A belly door on an aircraft, 286 mm wide and 1312 long, is a 0.8 mm aluminium skin carried by one hinge arm near each end, and it needs a stiffener along its outer half to stop it sagging and fluttering. The arms' facing sides are 1256.5 mm apart, and at the stiffener's line, 240 mm from the aircraft's centreline, the skin falls by about 50 mm from front to rear in a gentle curve. It carries half of the 0.8 kg skin, about 8 N at 2 g, plus an air load still to be measured; there are two doors, so 50 are needed a year.

The stiffener has to follow a curved skin exactly, or the glue line opens. Bending a section to that curve needs a form. Cutting the curve into the edge of a flat plate needs none, so this is a laser-cut strip of 2 mm 6061-T6 standing on edge.

Its lower edge follows the inside of the door with 0.15 mm for glue. The upper edge runs parallel, 22 mm higher. Standing upright, the strip has 2 × 22² / 6 = 161 mm³ of section modulus, and 8 N spread over its length gives only about 8 MPa.

It fills the space between the arms, with 0.15 mm at each end, so it can be bonded to them as well as to the skin. The narrow glue edge and the unknown air load are its weak points, and both need a test with the fans running.

The model, in CadQuery:

```python
"""Outer stringer."""

import math
import cadquery as cq

SKIN = 0.6
COVER_SKIN = 0.8
BOND = 0.15  # glue line
SEAM = 0.5  # between two fixed panels
FUSELAGE = [(0, 8, 806, 812, 796, 0.0), (260, 192, 859, 950, 672, 0.2), (560, 334, 921, 1082, 592, 0.45), (900, 472, 1007, 1206, 540, 0.75),
            (1280, 595, 1107, 1314, 498, 0.93), (1680, 677, 1204, 1380, 470, 1), (2100, 727, 1277, 1411, 453, 1), (2600, 760, 1311, 1427, 439, 1),
            (3300, 779, 1309, 1442, 405, 1), (4100, 785, 1297, 1446, 375, 1), (4900, 762, 1292, 1416, 370, 1), (5450, 728, 1290, 1398, 396, 1),
            (5950, 672, 1288, 1384, 560, 1), (6540, 540, 1284, 1352, 895, 1), (7000, 240, 1281, 1304, 1240, 0.9)]
BILGE = [(1, 0), (0.945, 0.30), (0.865, 0.66), (0.97, 1.0), (0.70, 1), (0.32, 1), (0, 1)]  # control points from chine to keel, in widths and depths
BOW = [(1, 0), (0.88, 0.20), (0.73, 0.39), (0.56, 0.57), (0.38, 0.74), (0.19, 0.88), (0, 1)]  # a vee, which gives the stem its line
DOOR_ARM_Y = (1495, 2756.5)
ARM_T = 5
STRINGER_XS, STRINGER_T, STRINGER_H = (70, 240), 2, 22  # inside the doors


def steps(first, last, count):
    return [first + (last - first) * k / count for k in range(count + 1)]


def faired(rows):
    """A fair curve (a natural cubic spline) through rows, whose first column is its argument."""
    knots, n = [row[0] for row in rows], len(rows)
    h = [b - a for a, b in zip(knots, knots[1:])]
    columns = []
    for v in list(zip(*rows))[1:]:
        c, bend = [0.0] * n, [0.0] * n
        for i in range(1, n - 1):
            pivot = 2 * (h[i - 1] + h[i]) - h[i - 1] * c[i - 1]
            c[i] = h[i] / pivot
            bend[i] = (6 * ((v[i + 1] - v[i]) / h[i] - (v[i] - v[i - 1]) / h[i - 1]) - h[i - 1] * bend[i - 1]) / pivot
        for i in range(n - 2, 0, -1):
            bend[i] -= c[i] * bend[i + 1]
        columns.append((v, bend))

    def at(x):
        i = min(max(sum(knot <= x for knot in knots) - 1, 0), n - 2)
        b = (x - knots[i]) / h[i]
        a = 1 - b
        return [a * v[i] + b * v[i + 1] + ((a**3 - a) * m[i] + (b**3 - b) * m[i + 1]) * h[i] ** 2 / 6 for v, m in columns]

    return at


def crossing(test, low, high):
    """Where test, true at low, turns false on the way to high."""
    for _ in range(40):
        low, high = ((low + high) / 2, high) if test((low + high) / 2) else (low, (low + high) / 2)
    return low


def normal(surface, u, v):
    return (surface(u + 1e-4, v) - surface(u - 1e-4, v)).cross(surface(u, v + 0.1) - surface(u, v - 0.1)).normalized()


def inside(surface, u, v, depth):
    """The point at depth under a surface, in the same section."""
    out = normal(surface, u, v)
    return surface(u, v) - cq.Vector(out.x, 0, out.z) * (depth / (1 - out.y**2))


fuselage_lines = faired(FUSELAGE)


def hull(u, y):
    """The port side, from the chine (u = 0) round the bilge to the keel (u = 1)."""
    half, chine, _, keel, full = fuselage_lines(y)
    weights = [math.comb(6, k) * u**k * (1 - u) ** (6 - k) for k in range(7)]
    x, drop = (sum(w * (full * p[i] + (1 - full) * q[i]) for w, p, q in zip(weights, BILGE, BOW)) for i in (0, 1))
    stem = SEAM / 2 + SKIN * (1 - full) * 0.7
    return cq.Vector(stem + (half - stem) * x, y, keel + (chine - SEAM - keel) * (1 - drop))


def belly_z(x, y, depth=0):
    return inside(hull, crossing(lambda u: inside(hull, u, y, depth).x > abs(x), 0, 1), y, depth).z


def door_stringer(x):
    """Drawn lying flat, from one arm to the other: the part's x is the aircraft's y, aft from the nose tip, and its y is the aircraft's z, up from the ground."""
    sole = [(y, max(belly_z(at, y, COVER_SKIN + BOND) for at in (x, x + STRINGER_T))) for y in steps(DOOR_ARM_Y[0] + ARM_T + BOND, DOOR_ARM_Y[1] - BOND, 12)]
    top = [(y, z + STRINGER_H) for y, z in sole[::-1]]
    parameters = list(range(len(sole)))
    return (
        cq.Workplane("XY")
        .moveTo(*sole[0])
        .spline(sole[1:], parameters=parameters, includeCurrent=True)
        .lineTo(*top[0])
        .spline(top[1:], parameters=parameters, includeCurrent=True)
        .close()
        .extrude(STRINGER_T)
    )


result = door_stringer(STRINGER_XS[1])
```
